The sensor lead of an exoskeleton leaves the hip end of a hollow plastic beam through a panel socket, and a plate must hold that socket and close the beam. The end is 34 mm wide and 17.5 high, with its rear corner away from the leg rounded to 2 mm. Measured from its rear corner on the leg's side, the socket's axis lies 9.5 mm across and 9 up, and M3 threads lie at 21.5 and 5, and at 29.5 and 4.

A 45 mm tube runs past and cuts into the end's outline, its axis at 44 across and 26.5 up. The socket has a 10 mm thread, a 13 mm flange in front, and a nut behind. People plug in and pull out by hand every shift, beside their clothes. Ten plates a year.

Plugging by hand works loose a socket held in thin nylon, so the plate is 2 mm of 5052 aluminium. It is stiff at this size, and its socket nut can be tightened properly.

It is flat, so a laser cuts the outline and all the holes at once, with no tooling for ten pieces. It is then deburred and anodised.

The outline follows the beam's end but is 33 mm wide. A hollow of 22.9 mm radius keeps it 0.4 mm off the tube. The socket's hole is 10.2 mm and the screws' are 3.4. The outer screw's 5.7 mm head still clears the tube by 1.4 mm. The corners are rounded to 1 mm, so that the edge doesn't catch on clothes. At the beam's 2 mm corner that would be too little: the plate would stand out 0.4 mm there, so this corner is rounded to 2 mm, like the beam's.

The part in CadQuery (millimetres):

```python
"""Socket plate. Closes the beam's hip end. X runs across and Y up from the leg's side; the corner that the brief measures from is at (-6, -26.5). Z = 0 is the outer face."""

import cadquery as cq

CLEARANCE_HOLE = {3: 3.4, 4: 4.5, 5: 5.5}
TUBE_Y = 38
TUBE_D = 45
BEAM_Y = -6
BEAM_Z = -9
BACK_Z = -26.5
SOCKET_AT = (3.5, -17.5)
PLATE_SCREWS = [(15.5, -21.5), (23.5, -22.5)]
PLATE_T, PLATE_Y = 2, 27
SOCKET_HOLE = 10.2

tube = cq.Workplane("XY", origin=(TUBE_Y, 0, 0)).circle(TUBE_D / 2 + 0.4).extrude(PLATE_T)

plate = (
    cq.Workplane("XY", origin=(BEAM_Y, BACK_Z, 0))
    .box(PLATE_Y - BEAM_Y, BEAM_Z - BACK_Z, PLATE_T, centered=False)
    .cut(tube)
    .edges("|Z and (not (<X and >Y))")
    .fillet(1)
    .edges("|Z and <X and >Y")  # the beam is rounded to 2 mm here, and the plate follows it
    .fillet(2)
)

plate = (
    plate.copyWorkplane(cq.Workplane("XY", origin=(0, 0, PLATE_T)))
    .pushPoints([SOCKET_AT])
    .hole(SOCKET_HOLE)
    .pushPoints(PLATE_SCREWS)
    .hole(CLEARANCE_HOLE[3])
)

result = plate
```
